Inside a wire feeder box on a robot arm, a bundle of welding lead, gas hose and control lead is clamped just behind the wall it enters through. This piece holds the clamp at the right height.

- Datum: the underside of the box. The floor's top is at 4.94 mm.
- The bundle is 26 mm thick and enters level, with its centre at 70 mm.
- The clamp is 52 mm wide across the bundle and 20 mm along it. It presses the bundle down on this piece, to a height of 23.9 mm.
- Two M6 x 80 screws, 38 mm apart across the bundle, come up through the floor into threads in the clamp. They are tightened to 2 N m.
- The bundle is tugged as the arm moves. A worn sheath must not put welding voltage on the box.
- 300 a year.

The height follows from the bundle. Pressed to 23.9 mm, its underside lies at 70 − 12 = 58 mm, so the stand is 53 mm high on the floor at 4.94 mm. The bundle then runs straight from the wall into the clamp and doesn't chafe in its opening.

A solid block of acetal insulates, and its smooth face doesn't cut the sheath. It is milled from plate. Its plan is the clamp's, 52 × 20 mm, so both feet of the clamp rest on it, and its four edges along the bundle are rounded by 1 mm. So are the two top edges across the bundle: the squeezed sheath bends over them at each tug, and square edges would wear it.

Two 6.6 mm holes run through the full height. The long screws draw clamp, stand and floor together, so the stand needs no threads or screws of its own. At 2 N m each screw pulls with about 1.7 kN. With square edges across the bundle, the clamp's two feet would rest on some 400 mm², at about 8.5 MPa. The roundings leave about 350 mm² and the pressure is just under 10 MPa, still low enough for acetal to hold without much creep.

The part in CadQuery (millimetres):

```python
"""Saddle stand. It stands on z = 0, the floor's top, so the underside of the box is at z = -4.94; the bundle runs along y."""

import cadquery as cq

CLEAR = {3: 3.4, 4: 4.5, 5: 5.5, 6: 6.6, 8: 9, 10: 11, 12: 13.5, 16: 18}

BUNDLE_SADDLE = dict(cables=(26,), m=6, span=38, wide=52, high=30, long=20, tapped=True)
STAND_H = 53

stand = (
    cq.Workplane("XY")
    .box(BUNDLE_SADDLE["wide"], BUNDLE_SADDLE["long"], STAND_H, centered=(True, True, False))
    # Rounded together: the four edges along the bundle, and the two top ones across it, over which the sheath bends
    .edges("|Y or (|X and >Z)")
    .fillet(1)
    .faces(">Z")
    .workplane(origin=(0, 0, STAND_H))
    .rarray(BUNDLE_SADDLE["span"], 1, 2, 1)
    .hole(CLEAR[6])
)

result = stand
```
